- Joins a welded frame to the flat end of a clamp's head. One design should serve front and rear.
- Datum: the head's axis, with angles from the top. The head has six M8 threads at 114 mm radius: ±22.5°, ±67.5°, ±157.5°.
- It slides on over a cylinder cover: a disc of 97 mm radius with eight lobes of 11 mm radius, centred at 110 mm, every 45° from the top.
- An air elbow is screwed into the cylinder's side, 33° from the top and 25 mm off the head's face. It reaches 118 mm radius, and can be taken out.
- It also passes air connectors 16 mm across at 119 mm radius, ±8° and ±143°, and leaves tube mouths of 14 mm open at ±172°.
- Front frame parts to weld on: eight 15 mm ribs, from 126 to 148 mm radius, every 45° from 22.5°.
- Rear: four 25 mm square tubes, centred 104 mm sideways and 74 mm up or down; a top bar, 123 to 148 mm up; two brake blocks, 114 mm sideways, 30 mm down.
- Towing pull 5 kN. The pipe's bore is 354 mm. 80 a year.

Everything here is an outline, so I laser cut it from 10 mm S235, which also welds well. The towing pull is only 5,000 / 6 = 0.83 kN a screw.

The outside is 296 mm. That matches the ribs' outer edges, and takes the square tubes too, whose rounded corners reach 144 mm from the axis. It still stands 29 mm inside the pipe wall.

The opening follows the cover with 1 mm of gap, so the finished frame goes on or off without opening the cylinder. Only the air elbow on the cylinder's side must be unscrewed first, with the air let out: it stands 20 mm into the ring's path. At each connector and tube mouth I cut a notch 18 mm wide that runs inward into the nearest lobe opening. The connectors can stay in the head while the ring passes over them, and 20 mm of metal remains outside each notch.

The six 9 mm screw holes lie between the lobes, 11.5 mm from the opening's edge. Openings and holes mirror about the vertical, so the same piece turns round for the rear.

The part in CadQuery (millimetres):

```python
"""Ring. Slides over the cylinder's cover, and is the same at both ends of the head."""

import math
import cadquery as cq

G14_CORE = 11.8
CLEAR = {4: 4.5, 5: 5.5, 6: 6.6, 8: 9, 10: 11, 12: 13}
SHOES = 8
TIE_R = 110
RING_SCREW_R = 114
RING_SCREW_ANGLES = [side * a for a in (22.5, 67.5, 157.5) for side in (1, -1)]
PASSAGE_D = G14_CORE
PASSAGE_R = 119
PASSAGE_ANGLES = (172, -172)
DUCTS = {"rear in": 8, "working": -8, "rear out": 143, "tank": -143}
DUCT_FITTING_D = 16
RING_D, RING_T, RING_GAP = 296, 10, 1
BARREL_D = 194
LOBE_R = 11
LOBE_ROOT = 7


def sin(a):
    return math.sin(math.radians(a))


def cos(a):
    return math.cos(math.radians(a))


def polar(r, a):
    """(x, y) at radius r, a degrees from the top, which is +Y here."""
    return r * sin(a), r * cos(a)


def cover(height, gap=0):
    lobe_d = 2 * (LOBE_R + gap)
    lobes = (
        cq.Workplane("XY")
        .polarArray(TIE_R - LOBE_R, 0, 360, SHOES)
        .slot2D(2 * LOBE_R + lobe_d, lobe_d)
        .extrude(height)
    )
    return (
        cq.Workplane("XY")
        .circle(BARREL_D / 2 + gap)
        .extrude(height)
        .union(lobes)
        .edges("|Z")
        .filter(lambda e: abs(math.hypot(e.Center().x, e.Center().y) - BARREL_D / 2 - gap) < 0.01)
        .fillet(LOBE_ROOT - gap)
    )


ring = cq.Workplane("XY").circle(RING_D / 2).extrude(RING_T).cut(cover(RING_T, RING_GAP))

for a in (*PASSAGE_ANGLES, *DUCTS.values()):
    notch = 360 / SHOES * round(a * SHOES / 360)
    plane = cq.Plane(origin=(*polar(PASSAGE_R, a), 0), xDir=(*polar(1, notch), 0), normal=(0, 0, 1))
    ring = ring.cut(
        cq.Workplane(plane)
        .center(-PASSAGE_D, 0)
        .slot2D(2 * PASSAGE_D + DUCT_FITTING_D + 2, DUCT_FITTING_D + 2)
        .extrude(RING_T)
    )

ring = ring.cut(
    cq.Workplane("XY")
    .pushPoints([polar(RING_SCREW_R, a) for a in RING_SCREW_ANGLES])
    .circle(CLEAR[8] / 2)
    .extrude(RING_T)
)

result = ring
```
